Each phase of a 10 mm stepper has an outer iron shell that closes the magnetic path round its coil and brings five poles to a 5 mm magnet. Take lengths from the seam between the phases. The shell's closed end lies at 4.5 mm, against a flat plate. The coil inside is 8.9 mm across with a 6.5 mm bore, and ends at 4.0. At the seam lies a 0.4 mm yoke: a 9.16 mm disc, widened to 9.8 mm above y = 1.2 mm, with one 2.0 mm lug at the bottom. Seen from the seam, its poles stand at 63 degrees and every 72 from there, 2.7 mm from the axis. A terminal block 4.4 mm wide leaves at the top, up to 1.35 mm from the seam, with the coil's ends beside it. The shell must locate on the yoke. 100,000 a year.

Soft iron is wanted, thin and drawable, so I use 0.4 mm DC01. The cup is drawn to 10 mm outside, which leaves 9.2 mm inside to centre on the yoke's disc.

The five claws are lanced from the bottom and bent up inside the bore. They start at 99 degrees, midway between the yoke's poles, with their inner faces at 2.7 mm for a 0.2 mm air gap. Each tapers from 1.4 to 0.4 mm and is 2.65 mm high. All the metal must come from the middle of the bottom, where five tips meet, so they can't be much longer. They are raised only after drawing, which would otherwise pull them out of place.

The rim is stepped back by the yoke's thickness, so the cup seats on the widened part. A 2.1 mm slot fits over the lower lug and sets the angle. A notch 4.7 mm wide lets the terminal block out, with 0.3 mm beyond it for the wires.

The part in build123d (millimetres):

```python
"""Stator cup. z = 0 is the outside of its closed end, and z points to the seam, at z = 4.5."""

from build123d import *

CAN_D, CUP_L, IRON_T, CUP_R = 10.0, 4.5, 0.4, 0.4
SEAM_GAP, LUG_FROM = 0.3, 1.0  # the cups bear on the yokes' lugs and are welded to them; these show in the seam above this height
KEY_W, KEY_PLAY = 2.0, 0.05  # a third lug underneath keeps the cups square and clocks the yoke
CLAWS = 5  # ten poles, 18 degree steps
CLAW_R, CLAW_BEND, CLAW_H = 2.7, 0.2, 2.65
CLAW_ROOT_W, CLAW_TIP_W = 1.4, 0.4
WINDOW_R = 3.55
BLOCK_W = 4.4
BLOCK_L = 1.35
BLOCK_NOTCH_W, BLOCK_NOTCH_L = BLOCK_W + 0.3, BLOCK_L + 0.3
RIM_H = CUP_L - SEAM_GAP / 2
CUP_CLAWS_AT = 90 + 45 / CLAWS


def corner_near(sketch, x, y):
    return sketch.vertices().sort_by_distance((x, y, 0))[0]


def claw():
    """One pole tooth on +x, bent up from the edge of the window."""
    bend_at, bend_top = CLAW_R + IRON_T + CLAW_BEND, IRON_T + CLAW_BEND
    with BuildPart() as tooth:
        with BuildSketch(Plane.XZ) as side:
            Polygon((CLAW_R, 0), (WINDOW_R, 0), (WINDOW_R, IRON_T), (CLAW_R + IRON_T, IRON_T), (CLAW_R + IRON_T, CLAW_H), (CLAW_R, CLAW_H), align=None)
            fillet(corner_near(side, CLAW_R + IRON_T, IRON_T), CLAW_BEND)
            fillet(corner_near(side, CLAW_R, 0), bend_top)
        extrude(amount=CLAW_ROOT_W / 2, both=True)
        with BuildSketch(Plane.YZ):
            half = [(CLAW_ROOT_W / 2, 0), (CLAW_ROOT_W / 2, bend_top), (CLAW_TIP_W / 2, CLAW_H)]
            Polygon(*half, *((-y, z) for y, z in half[::-1]), align=None)
        extrude(amount=bend_at + 1, mode=Mode.INTERSECT)
    return tooth.part


with BuildPart() as cup:
    with BuildSketch(Plane.XZ) as wall:
        r = CAN_D / 2
        Polygon((WINDOW_R, 0), (r, 0), (r, RIM_H), (r - IRON_T, RIM_H), (r - IRON_T, IRON_T), (WINDOW_R, IRON_T), align=None)
        fillet(corner_near(wall, r - IRON_T, IRON_T), CUP_R)
        fillet(corner_near(wall, r, 0), CUP_R + IRON_T)
    revolve(axis=Axis.Z)
    with PolarLocations(0, CLAWS, CUP_CLAWS_AT):
        add(claw())
    with Locations((0, LUG_FROM, CUP_L)):
        Box(CAN_D, CAN_D, IRON_T, align=(Align.CENTER, Align.MIN, Align.MAX), mode=Mode.SUBTRACT)
    with Locations((0, -WINDOW_R, CUP_L)):
        Box(KEY_W + 2 * KEY_PLAY, CAN_D, IRON_T, align=(Align.CENTER, Align.MAX, Align.MAX), mode=Mode.SUBTRACT)
    with Locations((0, WINDOW_R, CUP_L)):
        Box(BLOCK_NOTCH_W, CAN_D, BLOCK_NOTCH_L, align=(Align.CENTER, Align.MIN, Align.MAX), mode=Mode.SUBTRACT)

result = cup.part
```
